- Front end of a toy dart launcher. A child pushes the dart in through it, which cocks a spring plunger behind.
- Datum: muzzle face on the barrel's axis; depth counts inward.
- Dart: 4 mm stem of three fins, each 0.9 mm thick, 120 degrees apart.
- Safety: no rigid round rod of 1.5 mm or more may reach the plunger.
- Barrel, in two halves: a 22.2 mm opening whose wall ends at depth 1.4; behind it a room 26.2 mm across. Two columns stand 10 mm either side of the axis, from depth 2.8.
- Plunger: flat face at rest at depth 5.0. It arrives with up to 0.06 J and lands on a rubber ring, 7 mm inside with a 1.5 mm cord, that this part carries.
- Nothing may come loose when a child pulls at the front.
- 100,000 a year.

A round bore for a 4 mm stem would pass many a nail or refill, so the bore is round only at the mouth. It is 4.3 mm wide and 2 mm deep, enough to guide the stem. Behind it the cap is closed except for three slots, 1.15 mm wide, which leave the fins 0.25 mm. Where they meet, the largest round rod is 1.15 / sin 60° = 1.33 mm.

A 25.6 mm flange lies between the barrel's front wall and the two columns. The halves trap it when they close, so it needs no screw or cement and cannot be pulled out forward.

At the back a neck of 7.3 mm holds the rubber ring by its stretch. The neck ends at depth 4.5 and the ring at 5.0, so the plunger meets rubber first, and its blow goes through the flange into the barrel.

ABS is tough enough for this. In the injection mould the halves meet at the flange, which hides the gate.

The part in OpenSCAD (millimetres):

```openscad
// Muzzle cap. Its boss guides the dart, and carries the O-ring that the plunger lands on. Behind the round mouth only three slots go on, which pass the dart's finned stem but no round rod over 1.33 mm.

$fn = 96;

MUZZLE_CAP_R = 11;
// slots for the 60 mm suction dart's stem of three 0.9 mm fins; no rod over 1.33 passes them
DART_D = 4;
DART_KEY = 1.15;
DART_KEY_Z = -2;
PLUNGER_Z = -5;

guide = DART_D / 2 + 0.15;

module body() {
    rotate_extrude()
        polygon([
            [guide + 0.6, 0], [4.2, 0], [4.6, -0.7], [9, -0.7], [9.4, -0.1],
            [MUZZLE_CAP_R, -0.1], [MUZZLE_CAP_R, -1.45], [12.8, -1.45], [12.8, -2.6], [5, -2.6],
            [4.9, PLUNGER_Z + 1.5], [3.66, PLUNGER_Z + 1.5], [3.65, PLUNGER_Z + 0.5], [0, PLUNGER_Z + 0.5],
            [0, DART_KEY_Z - 0.6], [guide, DART_KEY_Z], [guide, -0.6]
        ]);
}

module slots() {
    translate([0, 0, PLUNGER_Z])
        linear_extrude(-PLUNGER_Z)
            for (a = [0, 120, 240])
                rotate(a)
                    translate([0, -DART_KEY / 2])
                        square([guide - 0.1, DART_KEY]);
}

difference() {
    body();
    slots();
}
```
